Behind the hood of a hospital robot, batteries and power units need a cover that one technician can pull off backward. Measure x rearward from the drive axle, y to the right, z from the floor. The hood stays on. Seen from the side, its edge runs 3 mm outside a line through (-47, 222), (-148, 488) and (190, 565), then level. In plan its wall is 285 mm from the centreline at z 222, leans in by 5 degrees above that, and rounds off behind about x 34; a sponge seal under it needs a face to press on.

The tower's base rises through the top, within y ±190 and forward of x 150. A plate at z 352 reaches x 412 and y ±255, and packs on it reach z 478. Runners bonded inside the cover's sides rest on this plate, and their pins hold its front to the hood. A scanner housing, 51 mm in radius, stands at (385, 220) up to z 322. M5 fixings meet the tail at y ±196, z 368, with 100 N rearward on each. Wiped daily; 400 a year.

To come off backward past a tower that stays, the cover has to be a U in plan, open toward the front. Its top has a round-ended opening of 227 mm radius. The rim left at its sides, 33 to 37 mm wide, slides in under the hood's wall and gives the seal its face.

I form it from 8 mm ASA sheet, which suits 400 a year and daily wiping. The form has nearly three times the area of its footprint, so the sheet draws out to a wall of about 3 mm on average. All walls lean in by 5 degrees to leave the tool, and the upper edges are rounded by 10 mm. The front edge is trimmed on the router to follow the hood with a 3 mm seam.

The scanner stands too far out for the corner, so a bulge goes over it, up to z 348. It is open below, and runs into the wall with an 8 mm radius.

Two 6.6 mm holes in the tail take M5 screws with some play for the formed wall. Under each screw head, 100 N presses with about 3 MPa.

The model, in build123d:

```python
"""Rear cover."""

import functools
import math
from build123d import *

WALL = 3
DRAFT = 5
RIM_Z = 222
HOOD_Y = 285
HOOD_BACK_X = 34
POD_Z, POD_EDGE_R, BLEND_R = 348, 14, 8
SEAM_FOOT, SEAM_KNEE, SEAM_BROW, KNEE_R, BROW_R = (-47, RIM_Z), (-148, 488), (190, 565), 28, 200
SEAM_LEAN, COVER_HEEL, COVER_KNEE_X = (SEAM_KNEE[0] - SEAM_FOOT[0]) / (SEAM_KNEE[1] - SEAM_FOOT[1]), (-133, 464), -137
TAIL_X, COVER_Y, COVER_R, COVER_EDGE_R, COVER_LIP = 436, 287, 50, 10, 58
TAIL_POD = [(40, -150, 30), (TAIL_X - 2, -190, 30), (TAIL_X + 18, COVER_Y + 19, 48), (40, COVER_Y - 5, 30)]
COVER_SCREW_Y, COVER_SCREW_Z = 196, 368
CLEAR = {3: 3.4, 4: 4.5, 5: 5.5, 6: 6.6, 8: 9, 12: 12.5}
SIDES = (-1, 1)  # left, right


def slope(angle):
    return math.tan(math.radians(angle))


def facing(at, normal, x_dir=None):
    return Plane(origin=at, z_dir=normal, x_dir=x_dir).location


def outline(corners, inset=0):
    """A face through corners (x, y) or (x, y, radius)."""
    with BuildSketch() as sketch:
        Polygon(*[c[:2] for c in corners], align=None)
        for x, y, *radius in corners:
            if radius:
                fillet(sketch.vertices().sort_by_distance((x, y, 0))[0], radius[0])
        if inset:
            offset(amount=-inset)
    face = sketch.face()
    return face if face.normal_at().Z > 0 else -face


def drafted(plan, z0, z1, skin, draft=DRAFT, base=RIM_Z):
    """A drafted wall that passes through plan(0) at the height base, taken skin under its outside."""
    inset = skin / math.cos(math.radians(draft)) + (z0 - base) * slope(draft)
    return Solid.extrude_taper(Pos(0, 0, z0) * plan(inset), (0, 0, z1 - z0), draft)


def across(face):
    """A side profile, drawn right through the robot."""
    return Solid.extrude(Plane.XZ.offset(-400) * face, (0, -800, 0))


def under(z):
    return Solid.make_box(2000, 2000, 200, Plane((-1000, -1000, z - 200)))


def on_tail(y, z):
    """A place on the rear cover's tail, z outward and x upward."""
    lean = slope(DRAFT)
    return facing((TAIL_X - (z - RIM_Z) * lean, y, z), (1, 0, lean), (-lean, 0, 1))


COVER_SCREWS = [on_tail(side * COVER_SCREW_Y, COVER_SCREW_Z) for side in SIDES]


def pod(plan, skin):
    """The bulge over a scanner."""
    body = drafted(functools.partial(outline, plan), RIM_Z - 20, POD_Z - skin, skin)
    return body.fillet(POD_EDGE_R - skin, body.edges().group_by(Axis.Z)[-1])


def blended(body, boss, radius):
    """A shell's form with a bulge on it, which runs in with a radius."""
    with BuildPart() as form:
        add([body, boss])
        fillet([e for e in new_edges(body, boss, combined=form.part) if e.bounding_box().max.Z > RIM_Z], radius)
    return form.part


COVER_PLAN = [(-260, -COVER_Y, COVER_R), (TAIL_X, -COVER_Y, COVER_R), (TAIL_X, COVER_Y, COVER_R), (-260, COVER_Y, COVER_R)]


@functools.cache
def cover_form(skin):
    rise = (SEAM_BROW[1] - SEAM_KNEE[1]) / (SEAM_BROW[0] - SEAM_KNEE[0])
    knee_z = SEAM_KNEE[1] + rise * (COVER_KNEE_X - SEAM_KNEE[0])
    side = outline([(COVER_KNEE_X - (knee_z - 100) * slope(DRAFT), 100), (600, 100), (600, SEAM_BROW[1]), (*SEAM_BROW, BROW_R), (COVER_KNEE_X, knee_z, KNEE_R)], skin)
    with BuildPart() as form:
        add(drafted(functools.partial(outline, COVER_PLAN), RIM_Z - 20, 600, skin))
        add(across(side), mode=Mode.INTERSECT)
        walls = [f for f in form.faces() if f.bounding_box().min.Z < RIM_Z and f.bounding_box().max.X > 0]
        fillet([e for f in walls for e in f.edges() if e.bounding_box().max.Z > POD_Z and (e.bounding_box().min.Z > POD_Z or e.center().X < 0)], COVER_EDGE_R - skin)
    return blended(form.part, pod(TAIL_POD, skin), BLEND_R + skin)


def cover_opening():
    """Under the hood."""
    radius = HOOD_Y - COVER_LIP
    with BuildSketch() as opening:
        with Locations((HOOD_BACK_X - 200, 0)):
            SlotCenterToCenter(400, 2 * radius)
    return opening.face()


def cover_waste():
    """What the trim takes off the front of the formed cover."""
    (heel_x, heel_z), foot_x = COVER_HEEL, SEAM_FOOT[0]
    return outline([(-300, RIM_Z - 20), (foot_x - 20 * SEAM_LEAN, RIM_Z - 20), (heel_x, RIM_Z + (heel_x - foot_x) / SEAM_LEAN), (heel_x, heel_z), (-300, heel_z)])


with BuildPart() as cover:
    add(cover_form(0))
    add([cover_form(WALL), under(RIM_Z), across(cover_waste())], mode=Mode.SUBTRACT)
    extrude(Pos(0, 0, POD_Z) * cover_opening(), amount=300, mode=Mode.SUBTRACT)
    with Locations(*COVER_SCREWS):
        Hole(CLEAR[6] / 2, 2 * WALL)

result = cover.part
```
